The film carriage of a pallet wrapper climbs a hanging mast made of two parallel uprights, 24 mm apart. This is the upright nearer the pallet.

Heights run from its lower end.
- It fills the 2,548 mm between a foot plate and a top flange.
- Carriage wheels, 20 mm wide, run on its front face. Side guides 61 mm apart slide along it with 0.5 mm play on each side.
- Ties 80 mm high join the uprights on the right at 775, 1,375 and 1,975 mm. Switch flags sit on the left at 355 and 2,255 mm. Ribs brace the top on both sides.
- Cable brackets on the right: M6 screws 17 mm forward of the middle, at 238, 260, 2,449 and 2,471 mm.
- Emergency stop: 0.55 kNm sideways at the top.
- Its share of the film pull, 38 N at 2.24 m below the top, may move it 3 mm at most.
- 40 a year.

The side guides ask for 60 mm across, and the wheels for a flat, clean front. A 60 mm square S235 tube offers both as it comes from stock, so it is only sawn to 2,548 mm and drilled in a jig.

With a 3 mm wall the section modulus is 11.7 cm³. The emergency stop gives 0.55 kNm / 11.7 cm³ = 47 MPa, and about three times as much, some 140 MPa, at the edges of the upper bracket holes, which is still well below the yield of 235 MPa. The film's 38 N moves the tube about 1.9 mm.

Three millimetres is too thin for a durable M6 thread. The four bracket holes are therefore 9 mm, for blind rivet nuts with flush heads, so the outside stays smooth. They are the only holes: ties, ribs and flags are welded on, and nothing interrupts the wheels' track.

The model, in build123d:

```python
"""Front mast tube."""

from build123d import *

def grid(xs, ys):
    return [(x, y) for y in ys for x in xs]


def both(size):
    return -size, size


RIVET_NUT_D = 9
ARM_Z = 2700
MAST = 60
MAST_WALL = 3
MAST_CORNER = 6
MAST_GAP = 24
MAST_TUBE_Y = (MAST + MAST_GAP) / 2
MAST_PAD_T = 15
MAST_FLANGE_T = 12
MAST_Z = 125
MAST_TOP = ARM_Z - MAST_PAD_T - MAST_FLANGE_T
DUCT_BRACKET_ZS = (374, 2585)
DUCT_SCREW_Y = -59
DUCT_SCREW_STEPS = both(11)
DUCT_MAST_SCREWS = [(DUCT_SCREW_Y, z + dz) for dz, z in grid(DUCT_SCREW_STEPS, DUCT_BRACKET_ZS)]
WEST = (-1, 0, 0)
BASED = (Align.CENTER, Align.CENTER, Align.MIN)
CUT = Mode.SUBTRACT


def boss(at, along, d, length, mode=Mode.ADD):
    with Locations(Plane(at, z_dir=along)):
        Cylinder(d / 2, length, align=BASED, mode=mode)


def drill(at, along, d, depth):
    boss(at, along, d, depth, CUT)


def box_section(width, height, wall, corner):
    with BuildSketch() as sketch:
        RectangleRounded(width, height, corner)
        RectangleRounded(width - 2 * wall, height - 2 * wall, corner - wall, mode=CUT)
    return sketch.sketch


def make_rear_mast_tube():
    with BuildPart() as part:
        extrude(box_section(MAST, MAST, MAST_WALL, MAST_CORNER), amount=MAST_TOP - MAST_Z)
    return part.part


with BuildPart() as part:
    add(make_rear_mast_tube())
    for y, z in DUCT_MAST_SCREWS:
        drill((MAST / 2, y + MAST_TUBE_Y, z - MAST_Z), WEST, RIVET_NUT_D, MAST_WALL)

result = part.part
```
